- A motor shaft needs a running track for its lip seal. The same part keeps the front bearing's inner ring against its shoulder.
- Datum: the motor's flange face, z rearward along the shaft.
- Shaft seat: 17.01 mm, from z = 0 through the bearing.
- Bearing inner ring: front face at z = 13, 24.4 mm outside.
- Seal: for a 20 mm track. Its lips touch at z = 4.7 and z = 9.2.
- Speed 6,000 rpm, with water and dirt at the outer lip and grease between the lips.
- 10,000 a year.

At 6,000 rpm the lip rubs a 20 mm track at 6.3 m/s, in water. The track has to be hard, smooth and rustproof, which the shaft needn't be, so I make it a separate ring of 420 stainless, turned from tube, hardened and ground inside and out.

It is 11.5 mm long, from z = 1.5 to the bearing, so both lips run well inside its ends. The bore is 16.98 mm, which makes it 0.03 mm tight on the shaft. With a 1.5 mm wall the pressure is about 51 MPa, and at a friction of 0.12 the ring holds some 3.5 kN along the shaft. That locks the bearing without a nut or another groove. Chamfers of 0.3 mm at all edges lead it onto the shaft. They are too small to lead the seal onto it: the front one starts at 19.4 mm, and a seal for a 20 mm track wants a lead-in from about 18 mm, or its lips can catch on the edge and tear. So the seal has to go on over a thin, greased fitting sleeve, which tapers from 18 mm or less, covers the front edge and is then drawn off.

The model, in CadQuery:

```python
"""Seal sleeve. The hardened track of the seal's lip; it also locks the front bearing on the shaft.

Drawn with its front end at z = 0, which sits 1.5 mm behind the flange face."""

import cadquery as cq

SEAL_ID = 20
FRONT_BEARING, FRONT_BEARING_AT = (17, 40, 12, 24.4), 13  # 6203: bore, outside, width, inner ring; 21,000 h at 6000 rpm with 400 N on the shaft
RING_EDGE = 0.3
SLEEVE_AT = 1.5

SLEEVE_BORE, SLEEVE_L = FRONT_BEARING[0] - 0.02, FRONT_BEARING_AT - SLEEVE_AT
inner_d = SLEEVE_BORE
outer_d = SEAL_ID
length = SLEEVE_L
edge = RING_EDGE

result = (
    cq.Workplane("XY")
    .circle(outer_d / 2)
    .circle(inner_d / 2)
    .extrude(length)
    .faces("<Z or >Z")
    .edges()
    .chamfer(edge)
)
```
